- Job: keeps the lid of an underwater motor unit down on the bushing that carries its shaft. It goes in and out sideways, by thumb.
- Heights count from the lid's face, distances from the shaft's axis.
- Bushing: groove 19.5 mm across at its root, from 1.0 to 2.5 mm high, under a 22.5 mm head.
- Lid, resting surfaces: two ribs 1.2 mm high, 19.7 mm either side of the shaft.
- Lid, stops: two ribs 1.85 mm high, centred 26.4 mm either side and 2.2 mm wide. The one at the entry side has a 20 degree ramp on its inner face, from 24.1 mm out.
- Lid, guides: lugs 37.6 mm apart at the stop ribs' ends.
- Must snap behind the entry-side rib and come back over it, repeatedly.
- Chlorinated pool water; 10,000 a year.

A flat fork does the whole job: its legs lie in the groove and its own spring gives the snap. I stamp and bend it from quarter-hard 316 strip, which springs back and stands pool water.

The strip is 1.2 mm thick. Resting on the ribs it has 0.1 mm free above it in the groove. The slot is 19.8 mm wide for the 19.5 mm root and opens to 23.5 mm at the mouth, so it finds the groove easily. At 37 mm wide, the clip has 0.3 mm of play at each lug.

The closed end turns up 8.3 mm as a face for the thumb, and its bend rides on the 20 degree ramp. The leg tips turn up 30 degrees, because flat ones of that length would run into the far stop rib, which stands 0.65 mm above the clip's underside.

Release force depends on small height errors. I estimate about 40 N, to be tested.

The model, in FreeCAD:

```python
"""Clip. z = 0 is its underside, which rests 1.2 mm above the lid's face; the shaft's axis is at x = y = 0, and +y points to the entry side."""

import FreeCAD as App
import Part
from FreeCAD import Vector
from math import cos, radians, sin


def polar(radius, angle, centre=Vector(0, 0, 0)):
    return centre + Vector(0, radius * cos(radians(angle)), radius * sin(radians(angle)))


def arc(centre, radius, start, size):
    points = [polar(radius, start + size * f, centre) for f in (0, 0.5, 1)]
    return Part.Arc(*points).toShape()


CLIP_T, CLIP_W, CLIP_R = 1.2, 37, 1.2
CLIP_TOP, CLIP_FLANGE = 26, 8.3  # outside of the closed end, from the shaft; its height
CLIP_KNEE, CLIP_TIP, CLIP_TIP_ANGLE = -22.5, 4.5, 30
SLOT_W, MOUTH_W, MOUTH_Y, CLIP_CORNER = 19.8, 23.5, -18.5, 0.6

t, r, a = CLIP_T, CLIP_R, CLIP_TIP_ANGLE
top, knee = Vector(0, CLIP_TOP - t - r, t + r), Vector(0, CLIP_KNEE, t + r)
tip = [polar(CLIP_TIP, 180 - a, polar(k, 270 - a, knee)) for k in (r, r + t)]
edges = Part.makePolygon([
    polar(r, 0, top),
    Vector(0, CLIP_TOP - t, CLIP_FLANGE),
    Vector(0, CLIP_TOP, CLIP_FLANGE),
    polar(r + t, 0, top),
]).Edges
edges += Part.makePolygon([polar(r, 270 - a, knee), *tip, polar(r + t, 270 - a, knee)]).Edges
for k in (r, r + t):
    edges.append(arc(top, k, 270, 90))
    edges.append(arc(knee, k, 270 - a, a))
    edges.append(Part.LineSegment(polar(k, 270, top), polar(k, 270, knee)).toShape())
profile = Part.Face(Part.Wire(Part.sortEdges(edges)[0]))
profile.translate(Vector(-CLIP_W / 2, 0, 0))
clip = profile.extrude(Vector(CLIP_W, 0, 0))

s, m = SLOT_W / 2, MOUTH_W / 2
outline = Part.makePolygon([
    Vector(s, 0, -1),
    Vector(s, MOUTH_Y, -1),
    Vector(m, MOUTH_Y, -1),
    Vector(m, MOUTH_Y - 20, -1),
    Vector(-m, MOUTH_Y - 20, -1),
    Vector(-m, MOUTH_Y, -1),
    Vector(-s, MOUTH_Y, -1),
    Vector(-s, 0, -1),
]).Edges
outline.append(Part.Arc(Vector(-s, 0, -1), Vector(0, s, -1), Vector(s, 0, -1)).toShape())
fork = Part.Face(Part.Wire(outline)).extrude(Vector(0, 0, 8))
corners = [
    e for e in fork.Edges
    if e.BoundBox.ZLength > 1 and all(abs(v.Y - MOUTH_Y) < 0.01 for v in e.Vertexes)
]
fork = fork.makeFillet(CLIP_CORNER, corners)

result = clip.cut(fork)
Part.show(result)
```
